This piece seats the fixed axle of a driven wheel under the suspension arm of a picking cart. All sizes are from the axle's centre. The axle is 20 mm thick and has a flat 8.5 mm below the centre. The arm's underside lies 16 mm above; it is 40 mm wide along the axle and has four M6 threads at 24 mm along by 33 mm across, and two 5 mm pin holes 33 mm apart across the axle. A steel cap, 40 x 48 x 10 mm, is drawn up against the flat by screws from below, and the axle must drop out when the cap is off. The wheel presses up with 272 N, 80 mm outboard of the seat's middle, and its motor twists the axle with up to 15 N m. The yearly need is 600, for dusty indoor floors.

A block of 6061, 40 x 48 mm like the cap and 24 mm high, fills the space between arm and cap. Its slot is open below, so the axle drops out with the wheel. The slot is 20.1 mm wide and ends in a half round that touches the top of the axle; 6 mm of metal remain above.

The block's foot ends 8 mm below the centre, half a millimetre short of the cap. The four screws therefore pull the cap onto the axle's flat and not onto the block, and the flat takes the motor's twist.

The screws pass through 6.6 mm holes, which leave 3.1 mm of wall beside the slot. Two 5 mm holes take pins that locate the block on the arm.

The wheel's 272 N x 80 mm = 22 N m presses on the 40 mm long seat with about 4 MPa at its ends, which aluminium bears easily. Slot and pin holes are milled in one set-up, so that the wheel stands true.

The model, in FreeCAD:

```python
"""Axle seat. Its origin lies on the axle. The clamp screws pass through it into the rocker."""

import FreeCAD as App
import Part
from FreeCAD import Vector

SIDES = (1, -1)  # +x first
CLEAR = {3: 3.4, 4: 4.5, 5: 5.5, 6: 6.6, 8: 9, 12: 13.5}  # ISO 273 medium clearance holes


def corners(across, along, at=(0, 0)):
    return [(at[0] + i * across / 2, at[1] + j * along / 2) for j in (-1, 1) for i in SIDES]


WHEEL_D = 170
CASTOR_H = 100
ROOF_T = 1
AXLE_D = 20
FLAT_DEPTH = 1.5
ROCKER_Z = CASTOR_H + ROOF_T
SEAT_W = 40
SEAT_PLAY = 0.1
CAP_L = 48
CAP_GAP = 0.5
CAP_PITCH = (24, 33)
CAP_BOLTS, SEAT_PINS = corners(*CAP_PITCH), [(0, way * CAP_PITCH[1] / 2) for way in SIDES]
SPRING_PIN_D = 5  # nominal diameter: that of the drilled hole


def holes(places, d):
    return [Part.makeCylinder(d / 2, SEAT_TOP - SEAT_FOOT, Vector(x, y, SEAT_FOOT)) for x, y in places]


CAP_TOP = FLAT_DEPTH - AXLE_D / 2  # below the axle
SEAT_FOOT, SEAT_TOP = CAP_TOP + CAP_GAP, ROCKER_Z - WHEEL_D / 2

seat = Part.makeBox(SEAT_W, CAP_L, SEAT_TOP - SEAT_FOOT, Vector(-SEAT_W / 2, -CAP_L / 2, SEAT_FOOT))
seat = seat.cut(holes(CAP_BOLTS, CLEAR[6]) + holes(SEAT_PINS, SPRING_PIN_D))

# axle slot, open at the foot
r = (AXLE_D + SEAT_PLAY) / 2
mid = -SEAT_PLAY / 2
left, right = Vector(-SEAT_W, -r, mid), Vector(-SEAT_W, r, mid)
down = Vector(0, 0, -AXLE_D)
arch = Part.Arc(left, Vector(-SEAT_W, 0, mid + r), right).toShape()
legs = Part.makePolygon([right, right + down, left + down, left])
slot = Part.Face(Part.Wire([arch] + legs.Edges)).extrude(Vector(2 * SEAT_W, 0, 0))

result = seat.cut(slot).removeSplitter()
Part.show(result)
```
